The steered drive wheel of our carrier runs over wet floors and throws water at the electronics beside it. Please design a guard that turns with the wheel and sends the spray back down.

Datum is the wheel's centre. The wheel is 200 in diameter and 70 wide. On one side, 40 from its middle plane, is the flat face of the leg that carries it, 160 wide, with two M5 threads 9 deep at 72 either side and 90 up. The leg's lower end is rounded to a radius of 80, and a notch for the motor's wires, 48 wide, runs from its top down to 94 above centre. Between leg and wheel sits a gearbox, 110 in diameter at most. A gear turns with the leg 120 up. The floor plate lies from 57 to 65 below centre and has a hole of radius 112 round the vertical steering axis, which passes through the wheel's centre. Above the floor, stay within 118 of that axis. There is no load but spray and disinfectant. Quantity: 40 a year.

Spray leaves both the tread and the side of the wheel, so the guard is a round shell with a closed cheek on the side away from the leg. The shell has a 105 radius, 5 mm off the tread, and the cheek stands 4 mm off the wheel's side. Both end 64 below centre, inside the floor's hole, so water drips out under the vehicle.

Walls are 2.5 mm. The outermost edge turns at about 115 mm from the steering axis, inside the 118 allowed. Two ears, 5 thick, stand outside the shell and take the M5 screws.

On the leg's side a separate back plate closes the guard. The leg alone covers only 80 either side of centre, which would leave a gap 25 wide at axle height between it and the shell on both sides, and its notch would leave another, 11 high, at the top. Spray would get out there above the floor. The plate is 2.5 thick, with the shell's outline and ears and a hole of 112 diameter for the gearbox. It goes onto the leg before the wheel does and stays 2.5 clear of it; the shell and its ears stand on the plate. M5 x 16 screws through both reach 8.5 into the threads. The model builds the two pieces apart: its result is the shell, and back_plate is the plate.

At 40 a year a mould would not pay, and in sheet metal this needs rolling and welding. Printed in PA12 powder, shell and back plate are two light pieces that do not rust.

The model, in OpenSCAD:

```openscad
// Mudguard. Turns with the drive wheel and leads its spray back down through the floor plate. The origin is the wheel's centre; y points up, and z away from the leg

$fn = 96;
eps = 0.01;

LEG_X = 40;
GUARD_R = 105;
GUARD_T = 2.5;
GUARD_CHEEK = 39;
GUARD_DROP = 64;
GUARD_EAR_T = 5;
GUARD_SCREWS = [[-72, 90], [72, 90]];
GUARD_FN = 240;
BACK_T = 2.5;  // the back plate lies on the leg
SHELL_Z = BACK_T - LEG_X;  // the shell and its ears stand on the back plate
CLEAR_5 = 5.5;

module bore(d, z0, z1, spots = [[0, 0]]) {
    for (p = spots)
        translate([p[0], p[1], z0 - eps])
            cylinder(d = d, h = z1 - z0 + eps);
}

// Solid drum with a rounded outer rim
module drum() {
    translate([0, 0, SHELL_Z])
        rotate_extrude($fn = GUARD_FN)
            hull() {
                square([GUARD_R + GUARD_T, GUARD_CHEEK - SHELL_Z]);
                square([GUARD_R, GUARD_CHEEK + GUARD_T - SHELL_Z]);
                intersection() {
                    translate([GUARD_R, GUARD_CHEEK - SHELL_Z])
                        circle(GUARD_T, $fn = 48);
                    translate([GUARD_R, GUARD_CHEEK - SHELL_Z])
                        square(GUARD_T + 1);
                }
            }
}

module ears() {
    translate([0, 0, SHELL_Z])
        linear_extrude(GUARD_EAR_T)
            for (p = GUARD_SCREWS)
                hull() {
                    circle(d = 16);
                    translate(p) circle(d = 16);
                }
}

module guard() {
    difference() {
        union() {
            drum();
            ears();
        }
        bore(2 * GUARD_R, SHELL_Z, GUARD_CHEEK, $fn = GUARD_FN);
        bore(CLEAR_5, SHELL_Z, 0, GUARD_SCREWS);
        // open below the drop
        translate([-2 * GUARD_R, -GUARD_DROP - 2 * GUARD_R, SHELL_Z - 1])
            cube([4 * GUARD_R, 2 * GUARD_R, GUARD_CHEEK + GUARD_T - SHELL_Z + 2]);
    }
}

// The shell; the back plate is printed as a piece of its own
guard();
```
